Two doors of a sealed outdoor electronics box close against one flat crossbar of its front rim, 36 mm high and 2 mm thick, in welded aluminium sheet. The bar needs stiffening from behind, because the doors' foam seals press on it with about 0.2 N/mm each, along lines 6 and 30 mm above its lower edge, over a free span of 352 mm, and it may bow by 0.25 mm at most. The box is 398 mm wide inside, the lower 21 mm of the bar's back are free to a depth of 25 mm, the box is washed and powder-coated once it is welded, and 50,000 are needed a year.

The bar alone has 36 × 2³ / 12 = 24 mm⁴ against bending, so depth has to come from behind. A rectangular tube 15 mm high, 20 mm deep and 2 mm in wall has (15 × 20³ − 11 × 16³) / 12 = 6,245 mm⁴. Under 0.4 N/mm it bows 5 × 0.4 × 352⁴ / (384 × 70,000 × 6,245) = 0.18 mm, even without help from the bar.

At 15 mm high it leaves a strip of the bar free below and above for the stitch welds. The wall matches the sheet's thickness, which suits the weld. At 386 mm long it overlaps the rim beyond the free span at both ends and clears the box's sides by 6 mm.

Sawing stock tube of 6063-T6 is all the shaping it needs. The ends stay open, so that wash water drains before coating.

CAD program (CadQuery, mm):

```python
"""Crossbar tube. The face that is welded to the rim lies on z = 0."""

import cadquery as cq

CROSSBAR_TUBE = (386, 15, 20, 2)

length, height, depth, wall = CROSSBAR_TUBE

result = (
    cq.Workplane("YZ", origin=(0, 0, depth / 2))
    .rect(height, depth)
    .rect(height - 2 * wall, depth - 2 * wall)
    .extrude(length / 2, both=True)
)
```
